A robot charges through two brass strips on its rear wall, and this part holds them and keeps them apart from the steel. The strips are 77 x 11 mm with round ends and 9.5 mm thick, lie level with centres 20 mm apart, and must face out 5 mm beyond the 1.2 mm wall. Each has three M3 threads in its back, one in the middle and two 50 mm apart; a 6 mm brass sleeve brings the current to the middle one. Inside the wall, two tapped M3 studs, 8 mm long and 6.5 mm across at the foot, stand 46 mm to either side of the centre. Other parts begin 23 mm below the centre and, from 14 mm below it downward, also 53 mm to either side. The dock supplies 42 V and 5 A through sprung contacts that push inward. The yearly number is 300.

It must insulate, stay stiff under the dock's push and stand the heat of a poor contact. Phenolic laminate does all three, and at 300 a year it is milled from plate without a mould.

The body is a block of 104 x 40 x 10.5 mm behind the wall. Two bosses, 80.4 x 14.4 mm, pass through the wall and stand 4 mm proud, so each strip has a 1.6 mm rim round it and shows 1 mm beyond it. From strip to steel the surface path is 5.6 mm, ample for 42 V.

The strips lie in pockets with 0.2 mm of play, on a floor 7.2 mm thick that takes the push. Holes of 3.4 mm pass their outer screws and 6.5 mm ones the current sleeves. Two 7 mm pockets, 8.5 mm deep, take the studs. At 8 mm they would have no depth to spare, and a stud a few tenths too long would hold the block off the wall. The further 0.5 mm lets the block sit flat and leaves 2 mm under the screw heads.

CAD program (OpenSCAD, mm):

```openscad
// Strip insulator. z = 0 lies on the inside of the rear wall; the bosses pass through it.

$fn = 96;

SKIN = 1.21;
CLEAR_M3 = 3.4; // clearance hole
STRIP_PITCH = 20;
STRIP_L = 77;
STRIP_W = 11;
STRIP_PROUD = 5;
STRIP_T = 9.5;
STRIP_SCREWS = 50;
CONTACT_WAY = 6.5;
BOSS_L = STRIP_L + 3.4;
BOSS_W = STRIP_W + 3.4;
BOSS_PROUD = 4;
INSULATOR = [104, 40, 10.5];
INSULATOR_R = 4;
INSULATOR_STUDS = 92;
STUD_WAY = 7;
STRIP_PLAY = 0.2;
STUD_H = 8; // tapped weld studs inside the wall
STUD_SPARE = 0.5; // a stud over length must not hold the block off the wall

STRIP_SEAT = SKIN + STRIP_PROUD - STRIP_T; // the strips' backs, from the inside of the wall

eps = 0.01;

module slot(length, width) {
    hull()
        for (side = [-1, 1])
            translate([side * (length - width) / 2, 0])
                circle(d = width);
}

module through_hole(d) {
    translate([0, 0, -INSULATOR[2] - eps])
        cylinder(d = d, h = INSULATOR[2] + SKIN + BOSS_PROUD + 2 * eps);
}

module body() {
    translate([0, 0, -INSULATOR[2]])
        linear_extrude(INSULATOR[2])
            offset(r = INSULATOR_R)
                offset(delta = -INSULATOR_R)
                    square([INSULATOR[0], INSULATOR[1]], center = true);

    for (y = [-1, 1] * STRIP_PITCH / 2)
        translate([0, y, -eps])
            linear_extrude(SKIN + BOSS_PROUD + eps)
                slot(BOSS_L, BOSS_W);
}

difference() {
    body();

    for (y = [-1, 1] * STRIP_PITCH / 2) {
        translate([0, y, STRIP_SEAT])
            linear_extrude(STRIP_T)
                slot(STRIP_L + STRIP_PLAY, STRIP_W + STRIP_PLAY);

        for (x = [-1, 1] * STRIP_SCREWS / 2)
            translate([x, y, 0])
                through_hole(CLEAR_M3);

        translate([0, y, 0])
            through_hole(CONTACT_WAY);
    }

    for (x = [-1, 1] * INSULATOR_STUDS / 2)
        translate([x, 0, 0]) {
            through_hole(CLEAR_M3);
            translate([0, 0, -STUD_H - STUD_SPARE])
                cylinder(d = STUD_WAY, h = STUD_H + STUD_SPARE + eps); // takes the weld stud
        }
}
```
